This is the front hub of a fat-tyre bicycle with a disc brake. Distances are from the wheel's mid-plane.

Two 6001 bearings (28 mm outside, 8 mm wide) carry it on a 12 mm axle. A spacer 16 mm in diameter and 88.4 mm long sits between their inner rings, centred on the mid-plane. The brake rotor bolts on at the left with its inner face at 52.2 mm, by six M5 screws on a 44 mm circle. Thirty-six spokes of 2 mm wire, with rolled threads of 2.3 mm, cross three times on their way to the rim. Their rim holes are at 200 mm radius, 10 mm to each side.

The wheel carries up to 1.2 kN, and a hard stop puts 217 Nm through the rotor. It must shrug off salt and wet sand. Yearly need: 20,000.

Brake torque has to travel from six screws to thirty-six spokes, so I want rotor seat and flanges in one piece: a 6061-T6 forging, turned all over where it fits something, and anodised.

The body is 104.4 mm long, and its left end is the rotor's seat. Each end has a bearing seat 8 mm deep, bored for a light press. The shoulders behind them match the spacer's ends. Between them the 20 mm bore clears the spacer.

The flanges are 80 mm in diameter and 3 mm thick, at equal distances from the mid-plane, so both sides' spokes pull alike. Eighteen holes in each lie on a 34 mm radius. They are 2.6 mm, to let the 2.3 mm thread through, and countersunk on the flanges' outer faces.

On the left a boss of 53 mm diameter holds the rotor's threads, 10 mm deep. The right end needs no such boss and is only 34.9 mm across. The waist between the flanges is 32 mm, which leaves a 6 mm wall.

CAD program (FreeCAD, mm):

```python
"""Front hub."""

import math

import FreeCAD as App
import Part
from FreeCAD import Vector

PITCH = {5: 0.8, 6: 1, 8: 1.25}  # coarse threads
BEARING_TIGHT = 0.012
FRONT_SPACING = 135
SPOKES = 36
SPOKE_SINK = 3.4
SPOKE_CIRCLE = 34
SPOKE_HOLE = 2.6
FLANGE_R = 40
FLANGE_Z = 33.5
FLANGE_T = 3
BARREL_R = 16
HUB_BORE = 20
HUB_NOSE = 10.2
SPOOL_R = 22
BOSS_R = 26.5
ROTOR_INSET = 15.3
ROTOR_PCD = 44
FREEWHEEL_THREAD = 34.9  # the right end's diameter; it is plain here, as a front hub takes no freewheel
BEARING_D = 28
BEARING_W = 8

HUB_END = FRONT_SPACING / 2 - ROTOR_INSET
ROTOR_THREAD_L = 10

r, face, shoulder = FREEWHEEL_THREAD / 2, FLANGE_Z + FLANGE_T, HUB_NOSE - HUB_END
seat_r = (BEARING_D - BEARING_TIGHT) / 2

# (radius, z) turned about z, with the bearing seats at both ends
profile = [
    (seat_r, -HUB_END),
    (r - 1, -HUB_END),
    (r, 1 - HUB_END),
    (r, shoulder),
    (SPOOL_R, shoulder),
    (SPOOL_R, -face),
    (FLANGE_R, -face),
    (FLANGE_R, -FLANGE_Z),
    (BARREL_R, -FLANGE_Z),
    (BARREL_R, FLANGE_Z),
    (FLANGE_R, FLANGE_Z),
    (FLANGE_R, face),
    (BOSS_R, face),
    (BOSS_R, HUB_END - 0.5),
    (BOSS_R - 0.5, HUB_END),
    (seat_r, HUB_END),
    (seat_r, HUB_END - BEARING_W),
    (HUB_BORE / 2, HUB_END - BEARING_W),
    (HUB_BORE / 2, BEARING_W - HUB_END),
    (seat_r, BEARING_W - HUB_END),
]
outline = Part.makePolygon([Vector(x, 0, z) for x, z in profile + profile[:1]])
part = Part.Face(outline).revolve(Vector(0, 0, 0), Vector(0, 0, 1), 360)

holes = []

# spoke holes, sunk from the flanges' outer faces; the two flanges are half a step apart
for z, start in ((face, 360 / SPOKES), (-face, 0)):
    inward = Vector(0, 0, -z)
    for i in range(SPOKES // 2):
        a = math.radians(start + i * 720 / SPOKES)
        pos = Vector(SPOKE_CIRCLE * math.cos(a), SPOKE_CIRCLE * math.sin(a), z)
        holes.append(Part.makeCylinder(SPOKE_HOLE / 2, FLANGE_T, pos, inward))
        holes.append(Part.makeCone(SPOKE_SINK / 2, 0, SPOKE_SINK / 2, pos, inward))

# rotor threads, each with its tapping drill running on below
for i in range(6):
    a = math.radians(i * 60)
    pos = Vector(ROTOR_PCD / 2 * math.cos(a), ROTOR_PCD / 2 * math.sin(a), HUB_END)
    down = Vector(0, 0, -1)
    holes.append(Part.makeCylinder(5 / 2, ROTOR_THREAD_L, pos, down))
    holes.append(Part.makeCylinder((5 - PITCH[5]) / 2, ROTOR_THREAD_L + 2 * PITCH[5], pos, down))

result = part.cut(holes)
Part.show(result)
```
